- Bearing for one side of a tilting camera platform; 40,000 a year, two in each head.
- Datum: the housing's seat face, outward positive.
- Housing: a hole of Ø13.6, at least 3.6 mm deep, with a flat 6.2 mm from the axis, and a Ø18.6 recess round it.
- Shaft: a Ø10 journal, then a cone of 20° per side that widens to Ø12.65 at a shoulder 4.0 mm out on the sprung side and 4.4 mm out on the other. The shoulder must not touch.
- On one side of the head a spring draws the cone inward with 25 N. On the other the cone stays clear and only the journal runs.
- The joint must have no play on the sprung side. Its friction, with about 0.04 N m from the spring's own washer, must exceed the camera's 0.10 N m.
- Slow movement, ±30°, no lubricant, some dust.

Friction is wanted here, which is unusual for a bearing, so the collar runs dry on its cone. Under 25 N the cone's normal force is 25 / sin 20° = 73 N. At a mean radius of 5.7 mm and an assumed friction of 0.2 this drags with 0.08 N m. With the washer's 0.04 the total is 0.12, just over the camera's 0.10; it needs a test.

Acetal wears well without grease and moulds to shape.

- The cone starts at 12.5 mm on the outer face, 3.8 mm from the seat, so the shaft's shoulder stays 0.2 mm clear on the sprung side and 0.6 mm on the other.
- Behind it the bore is 10.15 mm, for the side that runs on its journal.
- Narrow ribs on the 3 mm spigot stand 0.08 mm over the hole's diameter and crush on pressing in. The grip is gone once the hole is 0.04 mm over size and the ribs 0.04 mm under, which is close for two mouldings. So the first shots are tried in their housings, and the ribs are cut deeper into the mould if any collar is loose.
- A flat stops it from turning.
- A groove in the flange's back avoids a thick section that would sink.

The model, in CadQuery:

```python
"""Collar."""

from math import radians, tan
import cadquery as cq

WALL, DRAFT = 2, 1
RIB = 1.2
LEAD_IN = 0.3
RUNNING = 0.2
PRESS = 0.04
BUSH_PLAY, BUSH_FLAT = 0.15, 0.4  # a moulded bush's bore over its journal, and the flat that keys it in its seat
CRUSH_RIBS, CRUSH_H, CRUSH_SPAN = 8, 0.2, 12  # on a bush's outside
BUSH_SEAT = 3
COLLAR_D = 18.4
COLLAR_T = 3.8
COLLAR_SPIGOT_D = 13.6
CONE_D = 12.5
CONE_ANGLE = 20
JOURNAL_D = 10


def slope(height, angle=DRAFT):
    return height * tan(radians(angle))


def ring(bore, outside, h, radius):
    """A drafted ring wall or groove that stands on z = 0; its far corners are rounded."""
    lean = slope(h)
    return (
        cq.Workplane("XZ")
        .polyline([(bore / 2, 0), (outside / 2, 0), (outside / 2 - lean, h), (bore / 2 + lean, h)])
        .close()
        .revolve(360, (0, 0), (0, 1))
        .edges(">Z")
        .fillet(radius)
    )


def flanged_bush(bore, outside, length, flange_d, flange_t):
    """The flange stands on z = 0 and the body hangs below it."""
    return (
        cq.Workplane("XY")
        .circle(flange_d / 2)
        .circle(bore / 2)
        .extrude(flange_t)
        .union(cq.Workplane("XY").circle(outside / 2).circle(bore / 2).extrude(-length))
        .edges("<Z or >Z")
        .chamfer(LEAD_IN)
    )


def ribbed_bush(bore, seat_d, length, flange_d, flange_t):
    """Pressed into its seat on ribs that crush, and keyed there by its flat."""
    root, crest = seat_d / 2 - 2 * CRUSH_H, seat_d / 2 + PRESS
    rib = (
        cq.Workplane("XZ")
        .polyline([(root, 0), (crest, 0), (crest, 3 * LEAD_IN - BUSH_SEAT), (root, LEAD_IN - BUSH_SEAT)])
        .close()
        .revolve(CRUSH_SPAN, (0, 0), (0, 1))
    )
    bush = flanged_bush(bore, seat_d - 2 * CRUSH_H, length, flange_d, flange_t)
    pitch = 360 / CRUSH_RIBS
    for i in range(CRUSH_RIBS):
        bush = bush.union(rib.rotate((0, 0, 0), (0, 0, 1), (pitch - CRUSH_SPAN) / 2 + i * pitch))
    flat = (
        cq.Workplane("XY")
        .box(seat_d, WALL, length, centered=(True, False, False))
        .translate((0, seat_d / 2 - CRUSH_H - BUSH_FLAT, -length))
    )
    return bush.cut(flat)


cone = cq.Workplane(obj=cq.Solid.makeCone(CONE_D / 2 - slope(COLLAR_T, CONE_ANGLE), CONE_D / 2, COLLAR_T))
groove = ring(COLLAR_SPIGOT_D + RUNNING * 2, COLLAR_D - 2 * RIB, COLLAR_T - 1.5 * RIB, LEAD_IN)

result = (
    ribbed_bush(JOURNAL_D + BUSH_PLAY, COLLAR_SPIGOT_D, BUSH_SEAT, COLLAR_D, COLLAR_T)
    .cut(cone)
    .cut(groove)
)
```
